This pinion sits on a gear motor and turns the claw of a robot arm about its own axis.

Heights count from the motor's mounting face:
- Motor shaft: 10 mm thick, 20 mm long, with a 3 mm key from 4 to 19 mm that stands 1.2 mm proud. Glue keeps the pinion from sliding along it.
- Mating gear: module 1, 60 teeth, 50 mm away, from 10 to 18 mm.
- The motor's 20 mm centring boss ends at 2 mm. Up to 6 mm the case has a 20.1 mm hole; above that, a 44 mm recess.
- Torque: 9.9 N·m at peak, in both directions, at about 16 rpm.

It runs in grease inside a closed case. 100 are needed each year.

Centres of 50 mm with a 60-tooth gear of module 1 leave 40 teeth, 42 mm over the tips, 1 mm clear of the recess. The teeth are 8 mm wide, like those they meet.

The key is the tight spot. Inside the toothed part alone it would bear on 8 × 1.2 mm, about 185 MPa at peak torque. So I add a hub 7 mm long toward the motor. The pinion then grips 14 mm of the key, and the pressure drops to about 105 MPa. The hub is 18 mm thick, so it dips into the 20.1 mm hole and stops 1 mm short of the motor's boss.

Tooth force is 9.9 / 0.020 = 495 N, or about 160 MPa at the roots, reversing each time the claw turns back. That calls for steel: 42CrMo4, turned and broached, with the teeth hobbed from the free end.

CAD program (build123d, mm):

```python
"""Roll pinion. z = 0 is where the teeth begin, 10 mm above the motor's mounting face; +z points away from the motor."""

from functools import cache
from math import acos, cos, degrees, pi, radians, sin, tan
from build123d import *

T5 = 4.76
ROLL_SHAFT = (10, 20)
GEAR_W = 8
CASE_TEETH = 40
GRIP_CASE_X = 50
CASE_L = 21
ROLL_L = 60
ROLL_X = GRIP_CASE_X + CASE_L + T5
ROLL_CASE_X = ROLL_X + ROLL_L
UP = (0, 0, 1)
SIDES = (-1, 1)
BASE = (Align.CENTER, Align.CENTER, Align.MIN)


def polar(r, angle, centre=(0, 0)):
    return centre[0] + r * cos(radians(angle)), centre[1] + r * sin(radians(angle))


def outline(*corners, plane=Plane.XY):
    """A sketch through corners (x, y) or (x, y, radius)."""
    with BuildSketch(plane) as sketch:
        flat = [c[:2] for c in corners]
        turn = sum(a[0] * b[1] - a[1] * b[0] for a, b in zip(flat, flat[1:] + flat[:1]))
        Polygon(*(flat if turn > 0 else flat[::-1]), align=None)
        for x, y, r in (c for c in corners if len(c) == 3):
            fillet(sketch.vertices().sort_by_distance((x, y, 0))[0], r)
    return sketch.sketch


def section(*corners):
    """The half section of a turned piece through corners (r, z) or (r, z, chamfer)."""
    points = []
    for k, corner in enumerate(corners):
        here = Vector(corner[:2])
        beside = [Vector(corners[(k + step) % len(corners)][:2]) for step in SIDES]
        points += [here + (p - here).normalized() * corner[2] for p in beside] if len(corner) == 3 else [here]
    return outline(*[(p.X, p.Y) for p in points], plane=Plane.XZ)


def drill(d, depth, spots, along=UP):
    """Holes that start at the spots; a spot without a height lies on z = 0."""
    with Locations(*[Plane(origin=Vector(p), z_dir=along) for p in spots]):
        Cylinder(d / 2, depth, align=BASE, mode=Mode.SUBTRACT)


def block(x, y, z, mode=Mode.ADD):
    """A box between two values on each axis."""
    with Locations((sum(x) / 2, sum(y) / 2, sum(z) / 2)):
        Box(abs(x[1] - x[0]), abs(y[1] - y[0]), abs(z[1] - z[0]), mode=mode)


KEYWAYS = {8: (3, 5.4), 10: (3, 6.4), 15: (5, 9.8), 20: (6, 12.8)}  # DIN 6885: width, and floor from the axis


def keyed_bore(d, z):
    width, floor = KEYWAYS[d]
    drill(d, z[1] - z[0], [(0, 0, z[0])])
    block((0, floor), (-width / 2, width / 2), z, Mode.SUBTRACT)


def gear_outline(module, teeth):
    """Involute teeth of 20 degrees with a backlash of 0.1 module; one tooth lies on x."""
    pitch_r = module * teeth / 2
    base, tip, root = pitch_r * cos(radians(20)), pitch_r + module, pitch_r - 1.25 * module
    involute = lambda r: tan(acos(min(base / r, 1))) - acos(min(base / r, 1))
    half = lambda r: degrees((pi / 2 - 0.1) / teeth + involute(pitch_r) - involute(r))
    radii, edges = (max(root, base), pitch_r, tip), []
    for k in range(teeth):
        middle, step = 360 * k / teeth, 360 / teeth
        for s in SIDES:
            edges.append(Edge.make_three_point_arc(*[polar(r, middle + s * half(r)) for r in radii]))
            if root < base:
                edges.append(Edge.make_line(*[polar(r, middle + s * half(r)) for r in (root, base)]))
        edges.append(Edge.make_line(*[polar(tip, middle + s * half(tip)) for s in SIDES]))
        edges.append(Edge.make_line(polar(root, middle + half(root)), polar(root, middle + step - half(root))))
    return Face(Wire(edges))


@cache
def make_roll_pinion():
    hub = ROLL_GEAR_X - ROLL_CASE_X - 3
    with BuildPart() as pinion:
        extrude(gear_outline(1, CASE_TEETH), amount=GEAR_W, dir=UP)
        revolve(section((0, -hub), (9, -hub, 0.5), (9, 0), (0, 0)))
        keyed_bore(ROLL_SHAFT[0], (-hub, GEAR_W))
    return pinion.part


ROLL_GEAR_X = ROLL_CASE_X + 10

result = make_roll_pinion()
```
